Measured from the machine's mounting face, with z running back into an AC servo motor, this front end joins motor to machine: 180 mm square, a 114.3 mm spigot (0/-0.025) standing 3.2 mm forward, and four 13.5 mm holes on a 200 mm circle at 45°. At z = 20 it centres in the frame's 164 H7 bore, 7.5 mm deep and sealed to IP67, with M8 threads at (-47.5, 81) and its quarter turns; it also carries a 60 mm shaft seal, 7 mm wide, from z = 1.5, and a 45 × 85 × 19 bearing from z = 13, whose outer ring is clamped from behind by a plate with four M5 threads on a 98 mm circle at 45°. The bearing brings 2,530 N radial and 740 N axial, peak torque is 87.6 N m, and 3,000 are needed a year.

The shape is a stiff plate with a deep bearing hub, and 3,000 a year justify a die. It is cast in A380 as a tray open to the rear: a 5.5 mm web, 4.5 mm where the mounting face is relieved between hub and spigot ring, with eight radial ribs 4.2 mm thick between hub and spigot ring. Eight pockets in the spigot's face core out the thick hub.

Bearing pressure is low: 2,530 / (85 × 18.8) = 1.6 MPa. The hub ends at z = 31.8, 0.2 mm short of the bearing's rear face, so the plate clamps the ring and not the casting.

The casting leaves 0.5 mm on the faces and seats that are turned. The rear spigot is 6 mm long and has an O-ring groove. The M8 heads, 8 mm high, sink into bores 9 mm deep, so the mounting face stays clear. The M5 holes are counterbored for sealing washers, as they lead into the motor.

CAD program (FreeCAD, mm):

```python
"""Front flange."""

import math
import FreeCAD as App
import Part
from FreeCAD import Vector

SQUARE = 180
STOCK = 0.5  # left on die castings for machining
CORE_DRAFT, CAST_FILLET = 3, 1
LEAD = 0.6  # lead-in chamfers
EDGE_BREAK, GROOVE_BREAK = 0.3, 0.2  # on cut edges that a hand meets
PILOT_PLAY = 0.02  # off the diameter of a housing's spigot: the middle of h7, in an H7 register
CLEAR = {3: 3.4, 4: 4.5, 5: 5.5, 8: 9}  # clearance holes
PILOT_L = 6
SEAL_GROOVE_W = 2.65
SEAL_GROOVE_DEEP = 1.55
SEAL_LAND = 1.7
FLANGE_T, FLANGE_CORNER = 20, 30
FLANGE_WEB, FLANGE_RIM, FLANGE_RIBS, FLANGE_RIB_T, FLANGE_RIB_SPAN = 5.5, 3, 8, 4.2, (46, 80)
MOUNT_RIB_SPAN, MOUNT_FILL_SPAN, MOUNT_FILL_W, TIE_RIB_SPAN, TIE_RIB_W = (81, 92), (104, 113.6), 12, (81, 88), 7  # what ties the bosses to ring and rim
SPIGOT_D, SPIGOT_H = 114.3, 3.2
SPIGOT_GROOVE_R, SPIGOT_GROOVE_W, SPIGOT_GROOVE_DEEP = 55.2, 1.5, 0.6
MOUNT_PCD, MOUNT_D = 200, 13.5  # for cap screws, with the small washers of ISO 7092
MOUNT_BOSS_D = MOUNT_D + 8
RELIEF_R, RELIEF_DEEP = (63, 80), 1
TIE_AT = (-47.5, 81)
TIE_BORE_D = 14
TIE_BORE_DEEP = 9
LOCATOR_AT, LOCATOR_D, LOCATOR_DEEP = (-82, 62), 5, 3
POCKET_R, POCKET_ANGLES, POCKET_FLOOR = (41.5, 51.5), (3, 35), 6
POCKET_CORNER = 2.5
RECESS_D, RECESS_FLOOR = 74, 1.5
RETAINER_PCD, RETAINER_BORE_D, RETAINER_SEAT = 98, 9.5, 3.3
OIL_SEAL_D, OIL_SEAL_W, OIL_SEAL_X, SEAL_LIP_D = 60, 7, RECESS_FLOOR, 56  # seat of a 44 x 60 x 7 shaft seal
FRONT_BEARING, FRONT_BEARING_X = (45, 85, 19), 13  # 6209
RETAINER_X = FRONT_BEARING_X + FRONT_BEARING[2]
FLANGE_HUB_END = RETAINER_X - 0.2  # the retainer bears on the outer ring alone
FRAME_BORE = 164


def polar(r, angle):
    return r * math.cos(math.radians(angle)), r * math.sin(math.radians(angle))


def turned(point, angle):
    c, s = polar(1, angle)
    return point[0] * c - point[1] * s, point[0] * s + point[1] * c


def circle_of(pcd, count, start=0):
    return [polar(pcd / 2, start + 360 * k / count) for k in range(count)]


def quarters(point):
    return [turned(point, 90 * k) for k in range(4)]


def both_sides(points):
    return [*[(u, -v) for u, v in points], *points[::-1]]


def lean(height, angle):
    return height * math.tan(math.radians(angle))


def line(a, b):
    return Part.LineSegment(a, b).toShape()


def arc(a, b, c):
    return Part.Arc(a, b, c).toShape()


def round_piece(points):
    """A round piece about z, from its (radius, z) outline."""
    corners = [Vector(r, 0, z) for r, z in points]
    section = Part.Face(Part.makePolygon([*corners, corners[0]]))
    return section.revolve(Vector(0, 0, 0), Vector(0, 0, 1), 360)


def holes(d, places, z, depth):
    return [Part.makeCylinder(d / 2, depth, Vector(x, y, z)) for x, y in places]


def rounded_square(size, radius, z):
    half, straight = size / 2, size / 2 - radius
    bend = straight + radius * math.sqrt(0.5)
    edges = []
    for k in range(4):
        a, b, c, d = [Vector(*turned(p, 90 * k), z) for p in ((half, -straight), (half, straight), (bend, bend), (straight, half))]
        edges += [line(a, b), arc(b, c, d)]
    return Part.Wire(edges)


def drafted_square(size, radius, z, end, taper):
    """A rounded square that narrows from height z to its end."""
    inset = lean(abs(end - z), taper)
    return Part.makeLoft([rounded_square(size, radius, z), rounded_square(size - 2 * inset, radius - inset, end)], True, True)


def rib(span, thickness, angle, z, height):
    """A radial rib between two radii, with a draft of 2 degrees."""
    wires = []
    for inset, level in ((0, z), (lean(height, 2), z + height)):
        near, far, side = span[0] + inset, span[1] - inset, thickness / 2 - inset
        corners = [Vector(*turned(p, angle), level) for p in ((near, -side), (far, -side), (far, side), (near, side))]
        wires.append(Part.makePolygon([*corners, corners[0]]))
    return Part.makeLoft(wires, True, True)


def inside_corners(part, *levels):
    """The hollow edges that lie flat at the given heights, all outside the seal bore."""
    return [edge for edge in part.Edges for z in levels
            if all(abs(v.Z - z) < 0.01 and math.hypot(v.X, v.Y) > OIL_SEAL_D / 2 for v in edge.Vertexes)
            and abs(edge.CenterOfMass.z - z) < 0.01]


def mouths(d, places, z, way):
    """Cones of 45 degrees that break the rims of holes."""
    return [Part.makeCone(d / 2 + EDGE_BREAK, d / 2, EDGE_BREAK, Vector(x, y, z), Vector(0, 0, way)) for x, y in places]


def face_at(part, z):
    """The widest flat face at height z."""
    flat = [face for face in part.Faces if isinstance(face.Surface, Part.Plane) and all(abs(v.Z - z) < 0.01 for v in face.Vertexes)]
    return max(flat, key=lambda face: face.OuterWire.Length)


def inner_edges(face):
    return [edge for wire in face.Wires if not wire.isSame(face.OuterWire) for edge in wire.Edges]


def boss_on_wall(centre, r, wall, z, height):
    """A round boss that runs out into the wall above it, with a draft of 2 degrees."""
    x, y = centre
    wires = []
    for inset, level in ((0, z), (lean(height, 2), z + height)):
        s, w = r - inset, wall - inset
        a, b, c, d = [Vector(u, v, level) for u, v in ((x + s, y), (x + s, w), (x - s, w), (x - s, y))]
        wires.append(Part.Wire([line(a, b), line(b, c), line(c, d), arc(d, Vector(x, y - s, level), a)]))
    return Part.makeLoft(wires, True, True)


def pocket_outline(inset, z):
    """The outline of a pocket that lies across the x axis, with its corners rounded."""
    half = (POCKET_ANGLES[1] - POCKET_ANGLES[0]) / 2
    r = POCKET_CORNER - inset
    inner, outer = POCKET_R[0] + POCKET_CORNER, POCKET_R[1] - POCKET_CORNER  # radii of the corners' centres
    near = half - math.degrees(math.asin(POCKET_CORNER / inner))
    far = half - math.degrees(math.asin(POCKET_CORNER / outer))
    side = half + 90
    points = []
    for radius, at, ways in ((outer, far, (far, (far + side) / 2, side)), (inner, near, (side, (side + near + 180) / 2, near + 180))):
        x, y = polar(radius, at)
        for way in ways:
            u, v = polar(r, way)
            points.append((x + u, y + v))
    up = [Vector(x, y, z) for x, y in points]
    down = [Vector(x, -y, z) for x, y in points[::-1]]
    return Part.Wire([
        arc(down[5], Vector(POCKET_R[1] - inset, 0, z), up[0]),
        arc(up[0], up[1], up[2]),
        line(up[2], up[3]),
        arc(up[3], up[4], up[5]),
        arc(up[5], Vector(POCKET_R[0] + inset, 0, z), down[0]),
        arc(down[0], down[1], down[2]),
        line(down[2], down[3]),
        arc(down[3], down[4], down[5]),
    ])


def pilot(d, foot, way):
    """A housing spigot with its O-ring groove and lead-in, from its foot to its tip."""
    r, tip = (d - PILOT_PLAY) / 2, foot + way * PILOT_L
    near, far = foot + way * SEAL_LAND, foot + way * (SEAL_LAND + SEAL_GROOVE_W)
    floor = d / 2 - SEAL_GROOVE_DEEP
    return [(r, foot), (r, near), (floor, near), (floor, far), (r, far), (r, tip - way * LEAD), (r - LEAD, tip)]


TIES, TIE_ANGLE = quarters(TIE_AT), math.degrees(math.atan2(TIE_AT[1], TIE_AT[0]))
MOUNT_HOLES = circle_of(MOUNT_PCD, 4, 45)
LOCATORS = quarters(LOCATOR_AT)
RETAINER_SCREWS = circle_of(RETAINER_PCD, 4, 45)
FLANGE_FACE_CUT = [(SPIGOT_D / 2 - LEAD, -SPIGOT_H), (SPIGOT_D / 2, LEAD - SPIGOT_H), (SPIGOT_D / 2, 0)]
FLANGE_SEAL_BORE = [(OIL_SEAL_D / 2 + LEAD, RECESS_FLOOR - 0.1), (OIL_SEAL_D / 2, RECESS_FLOOR + 0.5), (OIL_SEAL_D / 2, OIL_SEAL_X + OIL_SEAL_W),
                    (SEAL_LIP_D / 2, OIL_SEAL_X + OIL_SEAL_W), (SEAL_LIP_D / 2, FRONT_BEARING_X - 1)]
FLANGE_BEARING_BORE = [(FRONT_BEARING[1] / 2 + LEAD, FLANGE_HUB_END), (FRONT_BEARING[1] / 2, FLANGE_HUB_END - LEAD), (FRONT_BEARING[1] / 2, FRONT_BEARING_X), (RECESS_D / 2, FRONT_BEARING_X)]
FLANGE_PILOT = pilot(FRAME_BORE, FLANGE_T, 1)
GROOVE_FLANK = [(0, SPIGOT_GROOVE_W / 2 + GROOVE_BREAK), (GROOVE_BREAK, SPIGOT_GROOVE_W / 2), (SPIGOT_GROOVE_DEEP, SPIGOT_GROOVE_W / 2)]  # depth and half width
FLANGE_PARTING, FLANGE_WAIST = FLANGE_T + STOCK, OIL_SEAL_X + OIL_SEAL_W - STOCK  # where the die's halves and pins meet


def flange_casting():
    """The casting, with its screw and tie holes still solid."""
    nose, back, hub = -SPIGOT_H - STOCK, FLANGE_PARTING, FLANGE_HUB_END + STOCK
    ring, seat, tip, floor = FRAME_BORE / 2 + STOCK, FRONT_BEARING[1] / 2 - STOCK, FLANGE_PARTING + PILOT_L, FLANGE_WEB - 1
    flange = drafted_square(SQUARE, FLANGE_CORNER, back, -STOCK, 1.2)
    flange = flange.makeChamfer(STOCK + LEAD, face_at(flange, -STOCK).OuterWire.Edges)
    flange = flange.cut(round_piece([(RELIEF_R[0] - 1, -1), (RELIEF_R[1] + 1, -1), (RELIEF_R[1] - RELIEF_DEEP, RELIEF_DEEP), (RELIEF_R[0] + RELIEF_DEEP, RELIEF_DEEP)]))
    # The back: a tray with the spigot ring, the bearing hub, ribs and bosses
    flange = flange.cut(drafted_square(SQUARE - 2 * FLANGE_RIM, FLANGE_CORNER - FLANGE_RIM, back, FLANGE_WEB, 2))
    flange = flange.makeChamfer(STOCK + EDGE_BREAK, inner_edges(face_at(flange, back)))
    spigot_ring = round_piece([(77.6, floor), (ring + 0.8, floor), (ring, tip), (78.4, tip)])
    bearing_hub = round_piece([(0, nose), (SPIGOT_D / 2 + STOCK, nose), (SPIGOT_D / 2 + STOCK + 0.2, 0), (56.6, floor), (56.3, 9), (55.3, 10), (49.4, 10), (48.4, 11), (47.8, hub), (0, hub)])
    flange = flange.fuse(spigot_ring).fuse(bearing_hub).removeSplitter()
    flange = flange.makeFillet(CAST_FILLET, inside_corners(flange, RELIEF_DEEP, FLANGE_WEB))
    ribs = [rib(FLANGE_RIB_SPAN, FLANGE_RIB_T, 360 / FLANGE_RIBS * (k + 0.5), floor, FLANGE_T - FLANGE_WEB) for k in range(FLANGE_RIBS)]
    flange = flange.multiFuse(ribs).removeSplitter()
    screw_bosses = [Part.makeCone(12.5 / 2, 12.5 / 2 - lean(hub - floor, 2), hub - floor, Vector(x, y, floor)) for x, y in RETAINER_SCREWS]
    flange = flange.multiFuse(screw_bosses).removeSplitter()
    boss, eaves = MOUNT_BOSS_D / 2 - lean(FLANGE_T - floor, 2), FLANGE_T - EDGE_BREAK
    mount = round_piece([(0, floor), (MOUNT_BOSS_D / 2, floor), (boss, eaves), (boss - (back - eaves), back), (0, back)])
    flange = flange.multiFuse([mount.translated(Vector(x, y, 0)) for x, y in MOUNT_HOLES]).removeSplitter()
    for k in range(4):
        flange = flange.fuse(rib(MOUNT_RIB_SPAN, FLANGE_RIB_T, 90 * k + 45, floor, back - floor)).removeSplitter()
        flange = flange.fuse(rib(MOUNT_FILL_SPAN, MOUNT_FILL_W, 90 * k + 45, floor, back - floor)).removeSplitter()
        for r, top in ((TIE_BORE_D / 2 + 2.8, TIE_BORE_DEEP + 4), (CLEAR[8] / 2 + 3.4, back)):
            tie_boss = boss_on_wall(TIE_AT, r, SQUARE / 2 - 1, floor, top - floor)
            flange = flange.fuse(tie_boss.rotated(Vector(0, 0, 0), Vector(0, 0, 1), 90 * k)).removeSplitter()
        flange = flange.fuse(rib(TIE_RIB_SPAN, TIE_RIB_W, 90 * k + TIE_ANGLE, floor, TIE_BORE_DEEP + 4 - floor)).removeSplitter()
    # The centre: recess and seal bore; behind them the grease room and the bearing bore
    flange = flange.cut(round_piece([(0, nose), (RECESS_D / 2 + 0.2, nose), (RECESS_D / 2 - 0.3, RECESS_FLOOR), (OIL_SEAL_D / 2 - STOCK, RECESS_FLOOR), (OIL_SEAL_D / 2 - STOCK - 0.4, FLANGE_WAIST),
                                     (SEAL_LIP_D / 2 - STOCK - 0.2, FLANGE_WAIST), (SEAL_LIP_D / 2 - STOCK, FRONT_BEARING_X - 3), (33, FRONT_BEARING_X - 3), (33.6, FLANGE_WEB), (38.4, FLANGE_WEB),
                                     (39, FRONT_BEARING_X + STOCK), (seat - 0.7, FRONT_BEARING_X + STOCK), (seat, hub), (0, hub)]))
    # Eight pockets in the spigot's face
    pocket = Part.makeLoft([pocket_outline(0, nose), pocket_outline(lean(POCKET_FLOOR - nose, CORE_DRAFT), POCKET_FLOOR)], True, True)
    middle = sum(POCKET_ANGLES) / 2
    pockets = [pocket.rotated(Vector(0, 0, 0), Vector(0, 0, 1), start + 90 * k) for start in (middle, 90 - middle) for k in range(4)]
    flange = flange.cut(pockets).removeSplitter()
    flange = flange.makeFillet(CAST_FILLET, inside_corners(flange, RECESS_FLOOR, POCKET_FLOOR))
    return flange.makeChamfer(STOCK + EDGE_BREAK, inner_edges(face_at(flange, nose)))


flange = flange_casting()
flange = flange.common(round_piece([(0, -SPIGOT_H), *FLANGE_FACE_CUT, (SQUARE, 0), (SQUARE, FLANGE_T), *FLANGE_PILOT, (60, FLANGE_T + PILOT_L), (60, FLANGE_HUB_END), (0, FLANGE_HUB_END)]))
flange = flange.cut(round_piece([(0, FLANGE_SEAL_BORE[0][1]), *FLANGE_SEAL_BORE, *FLANGE_BEARING_BORE[::-1], (0, FLANGE_HUB_END)]))
flange = flange.cut(holes(MOUNT_D, MOUNT_HOLES, 0, FLANGE_T))
flange = flange.cut(holes(CLEAR[8], TIES, 0, FLANGE_T))
flange = flange.cut(holes(TIE_BORE_D, TIES, 0, TIE_BORE_DEEP))
flange = flange.cut(holes(LOCATOR_D, LOCATORS, 0, LOCATOR_DEEP))
flange = flange.cut(holes(CLEAR[5], RETAINER_SCREWS, 0, FLANGE_HUB_END))
flange = flange.cut(holes(RETAINER_BORE_D, RETAINER_SCREWS, -SPIGOT_H, SPIGOT_H + RETAINER_SEAT))
flange = flange.cut(round_piece([(SPIGOT_GROOVE_R + aside, deep - SPIGOT_H) for deep, aside in both_sides(GROOVE_FLANK)]))
# Broken edges: the mouths of the holes, and the rim of the back
for d, places, z in ((MOUNT_D, MOUNT_HOLES, 0), (TIE_BORE_D, TIES, 0), (LOCATOR_D, LOCATORS, 0), (RETAINER_BORE_D, RETAINER_SCREWS, -SPIGOT_H)):
    flange = flange.cut(mouths(d, places, z, 1))
for d, places in ((MOUNT_D, MOUNT_HOLES), (CLEAR[8], TIES)):
    flange = flange.cut(mouths(d, places, FLANGE_T, -1))
flange = flange.removeSplitter()
flange = flange.makeChamfer(EDGE_BREAK, face_at(flange, FLANGE_T).OuterWire.Edges)

result = flange
Part.show(result)
```
